The mixer's gear guard is a sheet hood that must come off for service, and a bracket at each lower side holds it. The bracket stands on top of a cross member 40 mm wide, and the hood reaches forward of that member. Taking the member's top as zero height and its front edge as zero depth, the hood's upright side wall has two M6 nuts at height 18, one 24 mm in front of the edge and one 31 mm behind it. The wall's lower edge is at height 7, and a 1.6 mm washer packs the joint. The guard's fixed back plate, 4 mm in front of the edge, also rests on the bracket. The hood weighs about 35 N and may be leaned on with 200 N. Left and right sides are both needed, 600 pieces a year in all.

One flange to weld down and one to screw against means an angle. I use 30 x 30 x 4 mild steel, sawn to 135 mm. It lies across the member and reaches 64 mm in front of it, past the forward screw.

The holes are in the upright flange, 18 mm above the heel and 40 mm from each end. That symmetry matters: turned end for end, the same piece serves left and right, so there is one saw stop and one drill jig for all 600.

The holes are 8 mm for M6 screws, because hood and stand are both weldments and won't meet exactly. A rolled angle has a root fillet of about 5 mm. With the wall packed out 1.6 mm and its edge 3 mm above the lower flange, the sheet clears that fillet. The bracket is painted with the stand after welding.

The part in CadQuery (millimetres):

```python
"""Guard bracket, drawn as the right-hand one seen from the front.

It lies along z from its forward end, so the cross member's front edge is at z = 64; y is the height above the member's top.
"""

import cadquery as cq

LIGHT, ANGLE_T = 30, 4  # the angle's flange width and thickness
LOOSE = 8  # for M6 between welded parts
BRACKET_L = 135
BRACKET_SCREWS = (40, 95)
BRACKET_SCREW_Z = 18


def angle_bar(length, size, t=ANGLE_T):
    return (
        cq.Workplane("XY")
        .polyline([(0, 0), (size, 0), (size, t), (t, t), (t, size), (0, size)])
        .close()
        .extrude(length)
    )


screw_holes = (
    cq.Workplane("YZ")
    .pushPoints([(BRACKET_SCREW_Z, z) for z in BRACKET_SCREWS])
    .circle(LOOSE / 2)
    .extrude(ANGLE_T)
)

bracket = angle_bar(BRACKET_L, LIGHT).cut(screw_holes)

result = bracket
```
